A strut on an exoskeleton's leg is set to length by a pin that enters a sliding rod from behind. The wearer presses in front, with a gloved thumb, to draw the pin out. This part links thumb and pin.

Datum: the strut's centre, with x forward along the pin's axis, y toward the wearer and z up the strut.
- The pin is 6 mm, with an M4 thread in its rear end, which rests at x = -20.5.
- The housing's front and rear faces are at x = ±20.5.
- A guide channel crosses the wearer's side: z ±10.3, y from 10.5 to 14.0.
- A return spring, 11 mm outside, stands on x = 13. It needs 14 mm of length at rest, where it pushes with 10 N.
- Stroke: 6.5 mm, with a positive end.
- At rest nothing may stand beyond x = 31.5 in front, to avoid accidental release.
- A guard rib on the housing's front reaches x = 31.5. Its pocket for the thumb pad spans z ±10.3 and starts at y = -7.3; it is open toward the wearer.
- A stuck pin may meet 60 N from the thumb.
- Mud and rain. 400 a year.

A push in front has to become a pull behind, so the part is a yoke that reaches round the strut. I print it in PA12. The shape needs no tool, and the nylon slides in its channel without grease.

The thumb pad, the spring and the pin lie on one line. The pad's inner face is at x = 27, which gives the spring its 14 mm and meets the housing after 6.5 mm. The pad is 3.5 mm thick, so its face stays 1 mm below the limit.

The arm is 3 mm thick and 20 mm wide, with 0.2 to 0.3 mm of play in the channel. It runs 12.3 mm beside the pin's line. With the pin stuck, 60 N bends it with 740 N mm, or about 25 MPa, roughly half of what PA12 bears. The front corner is the weakest place: its 5 mm outer radius leaves 2.5 mm of wall, where 60 N at 11.8 mm makes about 34 MPa, some 70% of PA12's 48 MPa. That still holds.

The rear pad is 6 mm thick, to take a countersunk M4 screw into the pin. It is 54 mm long and tapers toward its ends.

The model, in FreeCAD:

```python
"""Lock button. Pressing the front pad pushes the rear pad, which carries the lock pin, away from the rod. Pad, spring and pin lie on one line."""

import FreeCAD as App
import Part
from FreeCAD import Vector
from math import sin, tan

TUBE_T = 21
PRINT_PLAY = 0.3
LOCK_SEAT = 20.5
LOCK_STROKE = 6.5
BUTTON_W, BUTTON_T, REAR_PAD_L, REAR_PAD_W, REAR_PAD_T, YOKE_W, YOKE_T = 14, 3.5, 54, 16, 6, 20, 3
CLEAR = {3: 3.4, 4: 4.5, 5: 5.5}
SUNK_HEAD = {3: 6.72, 4: 9, 5: 11.2}  # ISO 10642
YOKE_Y = TUBE_T / 2 + PRINT_PLAY


def rounded(corners):
    """The face of a polygon whose corners (x, y, r) are rounded."""
    bends = []
    for before, here, after in zip([corners[-1], *corners], corners, [*corners[1:], corners[0]]):
        p = Vector(here[0], here[1], 0)
        r = here[2]
        a = (Vector(before[0], before[1], 0) - p).normalize()
        b = (Vector(after[0], after[1], 0) - p).normalize()
        if r:
            angle = a.getAngle(b) / 2
            reach = r / tan(angle)
            middle = p + (a + b).normalize() * (r / sin(angle) - r)
            bends.append((p + a * reach, middle, p + b * reach))
        else:
            bends.append((p, None, p))
    edges = []
    for k, (start, middle, end) in enumerate(bends):
        edges.append(Part.LineSegment(bends[k - 1][2], start).toShape())
        if middle is not None:
            edges.append(Part.Arc(start, middle, end).toShape())
    return Part.Face(Part.Wire(edges))


def across(face, t):
    """A side view (x, z) as a slab t thick in y."""
    side = face.rotated(Vector(0, 0, 0), Vector(1, 0, 0), 90)
    return side.translated(Vector(0, t / 2, 0)).extrude(Vector(0, -t, 0))


def drill(piece, at, way, d, depth, mouth):
    """Cuts a hole into the piece, with a 90 degree mouth of that diameter."""
    piece = piece.cut(Part.makeCylinder(d / 2, depth, at, way))
    return piece.cut(Part.makeCone(mouth / 2, d / 2, (mouth - d) / 2, at, way))


X = Vector(1, 0, 0)

front, rear, back, half = LOCK_SEAT + LOCK_STROKE, -LOCK_SEAT, -LOCK_SEAT - REAR_PAD_T, REAR_PAD_L / 2

pad = across(rounded([(rear, -half, 0), (rear - 3.2, -half, 2), (back, -YOKE_W / 2 - 3, 10), (back, YOKE_W / 2 + 3, 10), (rear - 3.2, half, 2), (rear, half, 0)]), REAR_PAD_W)
yoke = rounded([(back, 0, 0), (rear, 0, 0), (rear, YOKE_Y, 0), (front, YOKE_Y, 0), (front, -BUTTON_W / 2, 0), (front + BUTTON_T, -BUTTON_W / 2, 1),
                (front + BUTTON_T, YOKE_Y + YOKE_T, 5), (back, YOKE_Y + YOKE_T, 5)])
yoke = yoke.translated(Vector(0, 0, -YOKE_W / 2)).extrude(Vector(0, 0, YOKE_W))
part = pad.fuse(yoke).removeSplitter()
part = drill(part, Vector(back, 0, 0), X, CLEAR[4], REAR_PAD_T + 1, SUNK_HEAD[4])

result = part
Part.show(result)
```
